Soft brushing pieces sit side by side on the roller under a pool robot and wipe dirt off tiles, liner and concrete.
- Roller: a smooth pipe, 50 mm across, with bevelled ends. Five pieces share its 120 mm, between end flanges 55 mm across, one of which is fitted afterwards.
- The pool's floor is 37 mm from the roller's axis and must be touched with light pressure. The robot's hull comes within 39.6 mm of the axis.
- Speed 90 rpm. Brushing takes about 0.1 N m for all five.
- No glue or fasteners; a jammed piece may slip.
- Chlorinated water, up to 30 °C.
- 200,000 a year.

To touch a floor 37 away, the fins reach a radius of 38 on the pipe. One millimetre of overlap bends them lightly, and 1.6 remains to the hull. The ring is stretched on to the pipe, which moves the bore out by 0.75 and the tips by about 0.7, so the fins are drawn and moulded to a radius of 37.3. Moulded to 38, they would reach 38.7, overlap the floor by 1.7 and leave only 0.9 to the hull.

The ring is 24 long with a bore of 48.5, so it sits on the pipe stretched by 3%. With rubber of about 4 MPa that presses with some 74 N in all. At a wet friction of 0.3 it holds 74 × 0.3 × 0.025 = 0.55 N m, against 0.02 N m for its share of the brushing. A jam can still slip it.

Twelve fins taper to 1.2 at the tip, so they bend there first. They stop 1.5 short of one end, so neighbouring rings work as separate blades. A small bevel in the bore helps the ring on to the pipe.

EPDM resists chlorine, and the plain shape leaves a simple rubber mould.

The part in FreeCAD (millimetres):

```python
"""Fin ring. Stretched 3% over the tube; the fins stop short of its end, so that they work as separate blades."""

import FreeCAD as App
import Part
from FreeCAD import Vector

ROLLER_R = 38  # to the fins' tips, on the tube
TUBE_D = 50
RING_LONG = 24
FINS = 12
RING_STRETCH = 1.5
TIP_SHIFT = 0.7  # how far the stretch moves the fins' tips out

hub = TUBE_D / 2 + 3.2
ring = Part.makeCylinder(hub, RING_LONG)

profile = Part.makePolygon([
    Vector(hub - 1, -1.4, 0),
    Vector(ROLLER_R - TIP_SHIFT, -0.6, 0),
    Vector(ROLLER_R - TIP_SHIFT, 0.6, 0),
    Vector(hub - 1, 1.4, 0),
    Vector(hub - 1, -1.4, 0),
])
fin = Part.Face(profile).extrude(Vector(0, 0, RING_LONG - 1.5))
fins = [fin.rotated(Vector(0, 0, 0), Vector(0, 0, 1), i * 360 / FINS) for i in range(FINS)]
ring = ring.multiFuse(fins).removeSplitter()

bore = Part.makeCylinder((TUBE_D - RING_STRETCH) / 2, RING_LONG)
mouth_r = (TUBE_D + 0.1) / 2
mouth = Part.makeCone(mouth_r, mouth_r - 1, 1)
ring = ring.cut(bore).cut(mouth).removeSplitter()

result = ring
Part.show(result)
```
